- This is the winding shaft of a small spring motor. A hand key turns it one way; the spring turns it back and drives a ratchet.
- Datum: the base plate's top, z = 0, with z upward.
- Bearings: a 4 mm bore from z −3 to 0.7, and a 3 mm bore from z 16.2 to 16.8.
- A drive gear with a 4.15 mm bore turns freely on it from z 0.75 to 5.
- The ratchet, 1.5 mm thick, sits at z 5.05 and must turn with it.
- Spring: strip 0.2 mm thick, from z 7.45 to 15.45. Its inner coil closes to 6.1 mm inside and ends in a straight tang 4.4 mm long, 1.75 mm off the axis.
- The key has an M3 thread and seats against a shoulder at z −3.5.
- Torque: 64 N·mm from the spring; 500 N·mm from a strong hand.
- Greased, indoors, about one turn in 45 s. 100,000 a year.

Everything here is round except two cuts, so the arbor is turned from 6 mm bright bar of free-cutting steel, 11SMnPb30. The bar's own diameter serves as the spring's core.

From below come an M3 thread, a 3.94 mm journal for plate and gear, a 4.88 mm seat for the ratchet, the core, and a 2.88 mm top journal. Each step is a shoulder: the first stops the key, and the core keeps the ratchet down.

A flat 2 mm from the axis drives the ratchet. The tang drops into a 0.4 mm slit, 1.5 to 1.9 mm off the axis. That is just outside the top journal, so the journal stays whole and the slit is open for assembly.

The weak section is the 2.3 mm thread relief. If it carried the whole 500 N·mm it would see 16 × 500/(π × 2.3³) = 209 MPa of shear, near this steel's yield, so overwinding must be tested.

CAD program (CadQuery, mm):

```python
"""Arbor."""

import cadquery as cq

HOUSING_H = 16.8
HOUSING_T = 0.6
JOURNAL_D, TOP_D, ARBOR_TOP = 4, 3, 18.6
RUN = 0.06
CORE_D, CORE_LEAD, ARBOR_FLAT, ARBOR_SLIT = 6, 0.4, 2, (1.5, 1.9)  # the flat drives the ratchet; the slit, beside the top pivot, takes the spring's tang
RATCHET_BORE = 5
RATCHET_Z = 5.05
RATCHET_T = 1.5
KEY_M, KEY_THREAD, KEY_Z, KEY_RELIEF = 3, 5, -3.5, (2.3, 1.1)
SPRING_Z = 7.45


def box_between(a, b):
    """The corners of a rectangle from a to b."""
    return a, (b[0], a[1]), b, (a[0], b[1])


CORE_Z = (RATCHET_Z + RATCHET_T + 0.05, HOUSING_H - HOUSING_T - 0.35)
ARBOR_PROFILE = [  # radius and z, from the key's thread up
    (KEY_M / 2 - 0.35, KEY_Z - KEY_THREAD), (KEY_M / 2, KEY_Z - KEY_THREAD + 0.35), (KEY_M / 2, KEY_Z - KEY_RELIEF[1]),
    (KEY_RELIEF[0] / 2, KEY_Z - KEY_RELIEF[1]), (KEY_RELIEF[0] / 2, KEY_Z), ((JOURNAL_D - RUN) / 2, KEY_Z),
    ((JOURNAL_D - RUN) / 2, RATCHET_Z), (RATCHET_BORE / 2 - RUN, RATCHET_Z), (RATCHET_BORE / 2 - RUN, CORE_Z[0]),
    (CORE_D / 2, CORE_Z[0]), (CORE_D / 2, CORE_Z[1] - CORE_LEAD), (CORE_D / 2 - CORE_LEAD, CORE_Z[1]), ((TOP_D - 2 * RUN) / 2, CORE_Z[1]),
    ((TOP_D - 2 * RUN) / 2, ARBOR_TOP - 0.4), (TOP_D / 2 - 0.45, ARBOR_TOP)]

arbor = (
    cq.Workplane("XZ")
    .polyline([(0, KEY_Z - KEY_THREAD), *ARBOR_PROFILE, (0, ARBOR_TOP)])
    .close()
    .revolve(360, (0, 0, 0), (0, 1, 0))
)
cuts = (
    cq.Workplane("XZ")
    .polyline(box_between((ARBOR_FLAT, RATCHET_Z), (CORE_D, CORE_Z[0])))
    .close()
    .polyline(box_between((ARBOR_SLIT[0], SPRING_Z), (ARBOR_SLIT[1], CORE_Z[1])))
    .close()
    .extrude(CORE_D, both=True)
)

result = arbor.cut(cuts)
```
